One side of a robot's bending wrist turns on a reducer; the other needs a hollow pivot. Take the outer face of the fork cheek as z = 0, with z inward. The cheek is 8 mm thick and has a 66 mm bore and six M4 threads on a 77 mm circle. A ball bearing, 50 × 65 × 7 mm, is pressed into the swinging part and lies at z = 15 to 22. The reducer alone sets the swinging part's place along the axis. A 5 mm and a 4 mm motor lead must pass through with slack, as the joint swings ±125°. A hard stop loads the bearing with about 2 kN. The room is dry. Build rate: 300 robots a year, one each.

The leads want the largest hole that a 50 mm bearing allows. A 40 mm bore leaves a 5 mm wall under the journal. The 2 kN acts 10.5 mm beyond the cheek and bends the 54 mm root there by 21 N m, or about 2 MPa, so the bore costs nothing in strength.

I turn the piece from C45 hollow bar. The 66 mm pilot and the journal are finished in one holding, so they share an axis. An 88 mm flange, 5 mm thick, takes the six screws from outside.

The bearing must not fight the reducer for position. The shoulder therefore stops at z = 14, 1 mm short of the inner ring. The ring slides on the 49.97 mm journal to where it comes to lie, and is bonded there. The outer mouth of the bore is chamfered by 1 mm for the leads. The inner mouth, at z = 22, is rounded to a 1 mm radius, because there the swinging part drags the leads to and fro, and a sharp edge would cut their insulation.

CAD program (CadQuery, mm):

```python
"""Trunnion."""

import cadquery as cq

SLIDE = 0.03
CLEAR = {3: 3.4, 4: 4.5, 5: 5.5, 6: 6.6, 8: 9, 10: 11, 12: 13.5, 16: 17.5}

J5_REDUCER_FLANGE, J5_REDUCER_OUT_Z = 9, 24
POCKET_Y = 57
J5_BEARING, TRUNNION_PILOT, TRUNNION_FLANGE = (50, 65, 7), 66, (88, 5)
BODY_Y = POCKET_Y + J5_REDUCER_FLANGE - J5_REDUCER_OUT_Z
JOURNAL_Z, TRUNNION_R = POCKET_Y - BODY_Y, (J5_BEARING[0] - SLIDE) / 2
FLOAT = 1  # the reducer places the wrist body along the axis; this bearing's inner ring slides to its own place on the journal, clear of the shoulder
TRUNNION_PROFILE = [(21, -TRUNNION_FLANGE[1]), (TRUNNION_FLANGE[0] / 2, -TRUNNION_FLANGE[1]), (TRUNNION_FLANGE[0] / 2, 0), (TRUNNION_PILOT / 2 - 0.02, 0), (TRUNNION_PILOT / 2 - 0.02, 7.5),
                    (TRUNNION_PILOT / 2 - 0.5, 8), (27, 8), (27, JOURNAL_Z - FLOAT), (TRUNNION_R, JOURNAL_Z - FLOAT), (TRUNNION_R, JOURNAL_Z + 6.5), (TRUNNION_R - 0.5, JOURNAL_Z + 7),
                    (20, JOURNAL_Z + 7), (20, 1 - TRUNNION_FLANGE[1])]

trunnion = (
    cq.Workplane("XZ")
    .polyline(TRUNNION_PROFILE)
    .close()
    .revolve(360, (0, 0, 0), (0, 1, 0))
    .edges(">Z")
    .edges(cq.selectors.RadiusNthSelector(0))
    .fillet(1)  # the bore's inner mouth, over which the leads are dragged
)

screw_holes = (
    cq.Workplane("XY")
    .polarArray(77 / 2, 0, 360, 6)
    .circle(CLEAR[4] / 2)
    .extrude(-TRUNNION_FLANGE[1])
)

result = trunnion.cut(screw_holes)
```
